The head of a 0.35 kg toy robot doesn't turn. This part holds it to the torso and lets its wiring through. Sizes in mm from the centre of the torso's neck seat, y to the back, z up.

Requirements:
- Torso: two bosses 5.95 long, ending at z 0, at (±5.5, −1.2), with 1.6 pilot holes right through. Two solid pegs of 2.3 at (±7, 3.5), from z −4.45 to −0.45, in a roof between z −1.45 and −3.25.
- A trim panel, top at z 0, has an opening of 17.5 × 14.5 round the bosses; its edge must be held down.
- Wiring hole in the roof, 9 × 4.5, centred at y 4.2.
- Head: a front and a rear half close round this part, leaving an opening 19.1 deep with 4 mm corners, and 22.1 wide at its ends, widening to 23.1 at the seam (y 0). The head's floor lies between z 0.05 and 2.2.
- Children lift the toy by its head: 10 N.
- 50,000 a year, used indoors.

The head closes from front and rear, so a flange can trap it without any screw between head and neck.

I make the neck as a shallow ABS cup, moulded and parted in its flange. The body is 22 × 19, which fits the opening with 0.05 at front and rear and overlaps the trim panel's edge, so that it can't lift; the bosses end level with the panel and take the screws' force. At z 2.22, just over the head's floor, it widens to a flange of 27 × 24, 1.6 thick. That gives 1.9 to 2.4 of overlap all round, so the 10 N lift is spread over the whole rim.

The cup's floor and walls are also 1.6. Two tapping screws pass the floor into the torso's bosses, with their heads inside the cup. Two dowels of 2.2, 3.2 long, are to enter the roof and set the position, so that the screws only clamp; their tips are chamfered to find their holes. As the torso is drawn they can't enter: it has solid pegs there, which stop the neck 2.75 short of its seat. I ask the torso's designer for two 2.3 holes right through the roof in place of the pegs, before either part is made; the dowels are drawn to suit them. A 9 × 4.5 slot continues the wiring hole.

The model, in OpenSCAD:

```openscad
// Neck. Its seat on the torso, z 0 in the brief, lies at z = 122.3 here; x and y are the same.

$fn = 96;

HEAD_WALL = 2;
FINE_DRAFT = 0.6;
HEAD_Z = 150;
HEAD_FLAT = 27.65;  // it stands on a flat this far under its centre
ROOF_Z = 120.85;
PANEL_T = 1.45;
CLEAR = 2.3;
SEAT = 1.6;
NECK = [22, 19, 4];
NECK_FLANGE = 2.5;
NECK_SCREWS = [[-5.5, -1.2], [5.5, -1.2]];
NECK_WAY = [9, 4.5, 4.2];  // the harness's way: width, depth, y
NECK_PINS = [[-7, 3.5], [7, 3.5]];
NECK_PIN = [2.2, 3.2];  // dowels: diameter, length
PIN_CHAMFER = 0.3;
eps = 0.01;

COLLAR_TOP = ROOF_Z + PANEL_T;
NECK_UNDER = HEAD_Z - HEAD_FLAT + HEAD_WALL + 0.17;

module rounded_rectangle(w, d, r) {
    offset(r = r) square([w - 2 * r, d - 2 * r], center = true);
}

// A dowel that hangs from z = 0, narrowing by the draft to a chamfered tip.
module pin(d, length) {
    tip = d / 2 - length * tan(FINE_DRAFT);
    rotate_extrude()
        polygon([
            [0, -length],
            [tip - PIN_CHAMFER, -length],
            [tip + PIN_CHAMFER * tan(FINE_DRAFT), -length + PIN_CHAMFER],
            [d / 2, 0],
            [d / 2, eps],
            [0, eps]
        ]);
}

module neck() {
    w = NECK[0];
    d = NECK[1];
    r = NECK[2];

    difference() {
        union() {
            translate([0, 0, COLLAR_TOP])
                linear_extrude(NECK_UNDER - COLLAR_TOP + eps)
                    rounded_rectangle(w, d, r);
            // the head halves close under this flange
            translate([0, 0, NECK_UNDER])
                linear_extrude(SEAT)
                    rounded_rectangle(w + 2 * NECK_FLANGE, d + 2 * NECK_FLANGE, r + NECK_FLANGE);
        }
        translate([0, 0, COLLAR_TOP + SEAT])
            linear_extrude(5)
                rounded_rectangle(w - 2 * SEAT, d - 2 * SEAT, r - SEAT);
        translate([0, 0, COLLAR_TOP - eps])
            linear_extrude(SEAT + 2 * eps) {
                for (at = NECK_SCREWS)
                    translate(at) circle(d = CLEAR);
                translate([0, NECK_WAY[2]])
                    rounded_rectangle(NECK_WAY[0], NECK_WAY[1], 1.5);
            }
    }
    for (at = NECK_PINS)
        translate([at[0], at[1], COLLAR_TOP])
            pin(NECK_PIN[0], NECK_PIN[1]);
}

neck();
```
